Background: a solar wing unfolds once on a hinge, slowed by a rotary damper. The hinge pin must turn with the moving blade and drive the damper. Two are needed.

Heights are from the moving blade's end face, positive toward the damper:

- Moving blade: aluminium, 12.00 bore, 32 outside, 0 to −12; the pin must not slip in it.
- Fixed blade: aluminium, 12.00 bore, −40 to −52; the pin turns in it.
- Below that come a 1 mm shim and a DIN 6799 clip of size 9, with 0.1 mm of end play.
- Damper hub: 10.06 bore with a flat 4.02 from its axis, from +6 to +22. Its case begins at +6.
- Torque up to 9 N m through 90°.
- Vacuum, no grease.

This pin grips one blade, turns in the other and drives a hub, so its diameter changes along its length. It is turned from phosphor bronze, which seizes less readily in aluminium than stainless steel does. Bare, the two can still gall in a vacuum and stop the wing, so the shank below the press gets a bonded dry film of molybdenum disulphide, 0.01 mm thick, before the pin is fitted. That leaves 0.03 mm of play in the fixed blade; the press itself stays bare.

In the moving blade it is 12.03 mm, a 0.03 press. That grips with about 80 MPa, good for some 30 N m against the 9 required. The rest of the shank is 11.95 and turns freely. A groove 9 mm across and 1.15 wide, as DIN 6799 gives it, runs from 53.05 to 54.2 mm below the face. At 1.1, the clip's own thickness, the clip might not go in. The extra 0.05 lies toward the blade, since the far wall sets the play: 54.2 less the clip's 1.1, the shim's 1 and the blade's 52 leaves the shim its 0.1 mm.

A 20 mm head, 4 mm thick, seats on the blade and stays 2 mm below the damper. Above it a 10 mm stub, 16 long, ends 2 mm short of the hub's floor. Its flat is milled 4 mm from the axis. In twist the stub sees 46 MPa where it is round and about 60 at the flat, whose edge bears with about 210, so the bar should be hard-drawn.

The model, in build123d, shows the shank as turned, before it gets the dry film.

```python
"""Damper pin. z = 0 is the middle of the hinge: the moving blade's end face is at z = 26, and the damper lies toward +z."""

from build123d import *

LEAD = 0.5  # lead-in chamfer
BLADE_H = 52
KNUCKLE_T = 12
BLADE_PLAY = 1.1
WING_PIN = 12
CLIP = (9, 18.5, 1.1)  # DIN 6799: groove, outside, thickness
GROOVE_W = 1.15  # and the groove's width, so that the clip goes in
WING_DAMPER = (44, 30, 6)
DAMPER_STUB = (10, 16, 4)
UP = (Align.CENTER, Align.CENTER, Align.MIN)
CUT = Mode.SUBTRACT


def step(d, z0, z1, mode=Mode.ADD):
    """One diameter of a round piece."""
    with Locations((0, 0, z0)):
        Cylinder(d / 2, z1 - z0, align=UP, mode=mode)


def rims(part, *heights):
    """The round edges at these heights."""
    return [e for e in part.edges().filter_by(GeomType.CIRCLE) if any(abs(e.arc_center.Z - z) < 1e-3 for z in heights)]


top, clip = BLADE_H / 2, -BLADE_H / 2 - BLADE_PLAY
(d, length, flat), head = DAMPER_STUB, BLADE_H / 2 + WING_DAMPER[2] - 2
with BuildPart() as pin:
    step(WING_PIN - 0.05, clip - 4, top)  # below the press it gets a dry film, 0.01 thick
    step(WING_PIN + 0.03, top - KNUCKLE_T, top)
    step(20, top, head)
    step(d, head, head + length)
    chamfer(rims(pin, clip - 4, head + length), LEAD)
    with BuildSketch(Plane.XY.offset(clip - CLIP[2])):
        Circle(WING_PIN)
        Circle(CLIP[0] / 2, mode=CUT)
    extrude(amount=GROOVE_W, mode=CUT)  # from the far wall, which sets the play, toward the blade
    with Locations((0, flat + d / 2, head + 1.5)):
        Box(d, d, length, align=UP, mode=CUT)

result = pin.part
```
